- Job: the inner part of a drone's folding propeller blade, for rotors that turn clockwise from above. A second shot of glass-filled nylon is moulded round it; the finished blade is too thick to mould soundly at once.
- Datum: the blade's pivot axis; x runs to the tip.
- Finished blade: eye 46 mm across and 16 mm thick, with a 16 mm bore for a pressed bush.
- Its chord is 36 mm at x = 30, 98 at 160 and 38 at the tip, x = 727.5. Thickness falls evenly from 13 mm at the pivot to 4 at the tip.
- Pitch: 0 degrees at x = 30, 16.6 at 160, 6.5 at the tip, which curves up 40 mm.
- The core must stay centred while the second shot flows.
- Load: the whole blade pulls 13.5 kN at its eye.
- Outdoors, wet, with farm chemicals.
- 160,000 a year.

The second shot should meet no thick section, and both shots must bond and shrink alike. The core is therefore injection moulded in the same glass-filled nylon, PA6-GF30.

- Its eye is 38 mm across and 6 mm thick, which leaves 5 mm of skin on each face and 4 mm round the rim.
- From there it follows the blade's twist and curve, thinning from about 5.7 to 2 mm. It stops at x = 539, where the blade is only some 6 mm thick and can be moulded in one.
- It starts 3.3 mm behind the nose and ends at 78% of the chord, because the tail is thin already.
- Three tapered pegs, at x = 162, 313 and 464, pass through it and end flush with the blade's surfaces. They touch both mould halves and hold the core in the middle.
- Three more such pegs go through the eye, evenly spaced 13.5 mm from the pivot axis and flush with the blade's faces, 16 mm apart. Without them the eye could slide up and down the mould's 16 mm bore pin, 162 mm from the nearest peg. Less than 10 N would bend the core there by the whole 5 mm of skin, and 0.05 MPa more melt pressure on one face of the eye than on the other already gives 47 N.
- The weakest section is the neck, at x = 30. The finished blade has about 300 mm² there and the core about 100, so the core takes a third of the pull, 4.5 kN, at 45 MPa.
- The gate sits on a small flat behind the eye, where the second shot buries it.

The part in CadQuery (millimetres):

```python
"""CW blade core."""

import math
import cadquery as cq

BLADE_PIVOT = 60
ROTOR_D = 1575
ROOT_D = 46
ROOT_T = 16
BLADE_BUSH_D = 16
BLADE_LENGTH = ROTOR_D / 2 - BLADE_PIVOT
BLADE_NECK, BLADE_WIDEST, BLADE_RISE = 30, 160, 40  # from the pivot; how far the tip curves up
BLADE_CHORDS, BLADE_THICK, BLADE_PITCH = (36, 98, 38), (13, 4), 584  # neck, widest, tip; root, tip; 23 inches
BLADE_SKIN, CORE_TAIL, CORE_ROOT = 3.3, 0.78, (38, 6)  # a blade is moulded round a core of the same nylon: share of the chord, eye's diameter and thickness


def spun(profile):
    """The solid of revolution of (radius, z) points."""
    return cq.Workplane("XZ").polyline(profile).close().revolve(360, (0, 0, 0), (0, 1, 0))


def blade_row(x):
    """Distance from the pivot, chord, leading edge, thickness and pitch angle of one section."""
    neck, widest, tip = BLADE_CHORDS
    grown = math.sin(math.pi / 2 * min(1, max(0, x - BLADE_NECK) / (BLADE_WIDEST - BLADE_NECK))) ** 2
    out = max(0, (x - BLADE_WIDEST) / (BLADE_LENGTH - BLADE_WIDEST))
    chord = neck + (widest - neck) * grown - (widest - tip) * out ** 1.2
    pitch = math.degrees(math.atan(BLADE_PITCH / math.tau / math.hypot(x + BLADE_PIVOT, 220)))
    return (x, chord, chord * (0.5 - 0.17 * grown), BLADE_THICK[0] - (BLADE_THICK[0] - BLADE_THICK[1]) * x / BLADE_LENGTH, pitch * grown)


BLADE_ROWS = [blade_row(11 + (BLADE_LENGTH - 11) * k / 19) for k in range(20)]
CORE_ROWS = [(x, chord, lead, CORE_ROOT[1] - 0.2 - x / 140, pitch) for x, chord, lead, _, pitch in sorted([blade_row(BLADE_NECK), *BLADE_ROWS[:15]])]


def blade_point(row, along, above=0):
    """A point of a blade section: along the chord from 0 at the nose to 1, and above it."""
    x, chord, lead, _, pitch = row
    y = lead - along * chord
    c, s = math.cos(math.radians(pitch)), math.sin(math.radians(pitch))
    rise = (chord / 2 - lead) * s + BLADE_RISE * (max(0, x - BLADE_NECK) / (BLADE_LENGTH - BLADE_NECK)) ** 1.5
    return cq.Vector(x, y * c - above * s, y * s + above * c + rise)


def core_point(row, along, above=0):
    nose = BLADE_SKIN / row[1]
    return blade_point(row, nose + along * (CORE_TAIL - nose), above + BLADE_SKIN * blade_camber(row) * 0.7)


def blade_camber(row):
    return min(row[4] / 20, 0.35)


def blade_section(row, at=blade_point):
    thick, camber = row[3], blade_camber(row)
    steps, half = (0, 0, 0.3, 1), (0, 0.64 * thick, 0.64 * thick, 0.55)  # thickest a quarter of the chord behind the nose
    top = [at(row, u, h * (1 + camber)) for u, h in zip(steps, half)]
    under = [at(row, u, -h * (1 - camber)) for u, h in zip(steps, half)]
    if at is blade_point:
        tail = cq.Edge.makeLine(under[-1], top[-1])
    else:
        tail = cq.Edge.makeBezier([under[-1], at(row, 1.03, 0.1), top[-1]])
    return cq.Wire.assembleEdges([cq.Edge.makeBezier(top[::-1]), cq.Edge.makeBezier(under), tail])


def blade_form():
    r, z, bore = ROOT_D / 2, ROOT_T / 2, BLADE_BUSH_D / 2
    root = spun([(bore, -z), (r - 0.2, -z), (r, 0.1), (r - 0.2, z), (bore, z)]).rotate((0, 0, 0), (0, 0, 1), 150)
    return root.union(cq.Solid.makeLoft([blade_section(row) for row in BLADE_ROWS]))


def blade_core():
    r, z = CORE_ROOT[0] / 2, CORE_ROOT[1] / 2
    core = spun([(0, -z), (r - 0.1, -z), (r, 0.1), (r - 0.1, z), (0, z)]).rotate((0, 0, 0), (0, 0, 1), 150)
    core = core.union(cq.Solid.makeLoft([blade_section(row, core_point) for row in CORE_ROWS]))
    core = core.union(cq.Workplane().box(2, 4.4, 3.4).translate((1 - r - 0.05, 0, 0)))  # gate land
    peg = spun([(0, -9), (1.2, -9), (1.6, 0), (1.2, 9), (0, 9)])
    for row in CORE_ROWS[5::4]:  # pegs centre it in the blade's mould
        core = core.union(peg.translate(core_point(row, 0.3)))
    for turn in (0, 120, 240):  # and hold its eye in height on the mould's bore pin
        core = core.union(peg.translate(((r + BLADE_BUSH_D / 2) / 2, 0, 0)).rotate((0, 0, 0), (0, 0, 1), turn))
    return core


def make_ccw_blade_core():
    return blade_core().intersect(blade_form(), clean=True)


result = make_ccw_blade_core().mirror("XZ")
```
